Background: the lifting cradle of an aircraft tug has two side arms welded to the front of a cross beam. The joint between arm and beam needs help, above and below.

What it has to do:
- Strengthen the corner where an arm of box section, 70 wide × 80 high × 8 mm with 12 mm corner radii, butts against a solid bar 100 deep and 80 high. Their top and bottom faces are flush, and the arm's outer side is flush with the bar's end.
- The full nose load bends the arm by 5.5 kN m at the bar, and by 1.25 kN m less for each 100 mm in front of it. Break-away adds about 15 %.
- The load comes and goes with every tow.
- Both neighbours are structural steel, painted, and work outdoors.
- 160 a year: one above and one below each arm.

The bare box would see about 130 MPa right at its end weld, on every tow. A plate laid flat over the joint carries part of the bending past that weld and into the beam.

It is 10 mm S355, cut by laser and welded to both. Over the arm it is 46 mm wide, which takes up all of the flat between the box's rounded corners. The fillet welds along its sides therefore land on the start of the rounding. That falls only 1.1 mm under a 5 mm leg, so they need a little more filler to keep their full throat. One strap above and one below double the section's stiffness and bring the stress at the beam to about 80 MPa, and under 100 at break-away.

The strap starts 228 mm in front of the beam, where the box alone sees about 65 MPa. There it narrows to a 24 mm tip with 10 mm radii. A square end would put the load into the arm's flange at one line.

Over the beam it widens inwards to 83 mm and runs back 90 of the 100 mm, which gives a long weld. Radii of 60 and 20 mm ease the inner corner.

The model, in CadQuery:

```python
"""Corner strap."""

import cadquery as cq

EDGE_BREAK = 0.3  # on the cut edges of the plates and sheets that a hand meets
ARM_X = 430
ARM_W = 70
TUBE_R = 12
BEAM_Y = 888
BEAM_W = 100
STRAP_T, STRAP_Y, STRAP_X = 10, 660, 405  # a strap above and below ties each arm to the beam

inner, outer, middle, back = ARM_X + TUBE_R, ARM_X + ARM_W - TUBE_R, ARM_X + ARM_W / 2, BEAM_Y + BEAM_W - 10
strap = (
    cq.Workplane("XY")
    .polyline([(middle - 12, STRAP_Y), (middle + 12, STRAP_Y), (outer, STRAP_Y + 100), (outer, back), (STRAP_X, back),
               (STRAP_X, BEAM_Y + 24), (inner, BEAM_Y - 30), (inner, STRAP_Y + 100)])
    .close()
    .extrude(STRAP_T)
    .edges("|Z").edges("<Y or >Y").fillet(10)
    .edges("|Z").edges(cq.selectors.NearestToPointSelector((STRAP_X, BEAM_Y + 24, STRAP_T / 2))).fillet(20)
    .edges("|Z").edges(cq.selectors.NearestToPointSelector((inner, BEAM_Y - 30, STRAP_T / 2))).fillet(60)
    .faces("|Z").edges().chamfer(EDGE_BREAK)
)

result = strap
```
